A drone's battery needs a non-slip seat on a flat deck 36 mm wide, or 32 mm at its strap recesses, that ends at x 62, measured aft from the frame's centre. Screw heads 5.7 mm across and 1.65 mm high stand at x -24, 24 and 59, y ±15, and the battery must not rest on them when it presses with 20 N. Deck openings 13.5 mm wide, centred on y 0, span x -14.25 to -0.75, 3.75 to 17.25 and 30.75 to 43.25; tie slots continue to x 57.3 within y ±6.1, and a 4.6 mm round lead notch is centred at (17.5, -6.5). All of these stay usable, and 3,000 seats are needed a year.

Foam gives grip and cushioning, and a steel-rule die cuts the whole outline in one stroke. An adhesive back holds it to the deck.

The thickness is 2.5 mm, which puts the battery 0.85 mm above the screw heads. With roughly 1,800 mm² of foam left, 20 N is only about 11 kPa, so little of that should be lost; the foam's compression is to be tested.

The pad runs from x -18, just behind the front pair of heads, to the deck's end, and is 33.6 mm wide, so it overhangs the strap recesses by 0.8 mm a side. Reliefs 6.6 mm wide clear the middle heads, and corner cut-outs clear the rear ones. All are open to the edge, which avoids thin foam rims outside the heads.

Two windows match the deck's front openings, with the lead notch repeated. One long window, x 31 to 59, uncovers the tie slots and all but 0.25 mm of the rear opening.

The part in FreeCAD (millimetres):

```python
"""Battery pad."""

import math
import FreeCAD as App
import Part
from FreeCAD import Vector

PAD_T = 2.5
MID_POST_X = 24
REAR_POST_X = 59
POST_Y = 15
TAIL_X = 62
WINDOW_W = 13.5
MID_WINDOWS = [(-7.5, WINDOW_W), (10.5, WINDOW_W)]  # x, length
LEAD_NOTCH, LEAD_NOTCH_D, LEAD_NOTCH_EDGE_R = (17.5, -6.5), 4.6, 0.5
PAD_FRONT_X, PAD_Y, PAD_R = -18, 16.8, 1
PAD_REAR_WINDOW, PAD_WINDOW_R, PAD_RELIEF = (45, 28), 2, 6.6


def upright_edges(shape):
    """The edges that run through the thickness of the pad."""
    return [e for e in shape.Edges if math.isclose(e.CenterOfMass.z, PAD_T / 2, abs_tol=1e-4)]


def rounded_box(x, y, length, width, radius):
    """A block as thick as the pad, centred on x, y, with rounded corners."""
    box = Part.makeBox(length, width, PAD_T, Vector(x - length / 2, y - width / 2, 0))
    return box.makeFillet(radius, upright_edges(box))


def post_relief(x, side):
    """A round-ended slot from the post out past the edge of the pad."""
    r = PAD_RELIEF / 2
    y, end = side * POST_Y, side * (POST_Y + PAD_RELIEF)
    arc = Part.Arc(Vector(x - r, y, 0), Vector(x, y - side * r, 0), Vector(x + r, y, 0)).toShape()
    sides = Part.makePolygon([Vector(x + r, y, 0), Vector(x + r, end, 0), Vector(x - r, end, 0), Vector(x - r, y, 0)])
    return Part.Face(Part.Wire([arc] + sides.Edges)).extrude(Vector(0, 0, PAD_T))


def round_notch(shape):
    """Rounds the two edges where the lead notch opens into its window."""
    on_notch = [
        e for e in upright_edges(shape)
        if math.isclose(math.dist((e.CenterOfMass.x, e.CenterOfMass.y), LEAD_NOTCH), LEAD_NOTCH_D / 2, abs_tol=0.01)
    ]
    on_notch.sort(key=lambda e: e.CenterOfMass.x)
    return shape.makeFillet(LEAD_NOTCH_EDGE_R, on_notch[:2])


pad = Part.makeBox(TAIL_X - PAD_FRONT_X, 2 * PAD_Y, PAD_T, Vector(PAD_FRONT_X, -PAD_Y, 0))
for side in (1, -1):  # reliefs for the screw heads, open to the edge
    pad = pad.cut(post_relief(MID_POST_X, side))
    pad = pad.cut(rounded_box(REAR_POST_X + PAD_RELIEF / 2, side * (POST_Y + PAD_RELIEF / 2),
                              2 * PAD_RELIEF, 2 * PAD_RELIEF, PAD_RELIEF / 2))
pad = pad.makeFillet(PAD_R, [
    e for e in upright_edges(pad)
    if math.isclose(abs(e.CenterOfMass.y), PAD_Y, abs_tol=1e-4) or math.isclose(e.CenterOfMass.x, TAIL_X, abs_tol=1e-4)
])
for x, length in (*MID_WINDOWS, PAD_REAR_WINDOW):
    pad = pad.cut(rounded_box(x, 0, length, WINDOW_W, PAD_WINDOW_R))

# the cylinder's seam is turned into the open window, so the notch wall stays one face
notch_at = Vector(*LEAD_NOTCH, 0)
notch = Part.makeCylinder(LEAD_NOTCH_D / 2, PAD_T, notch_at).rotated(notch_at, Vector(0, 0, 1), 135)
pad = round_notch(pad.cut(notch))

result = pad
Part.show(result)
```
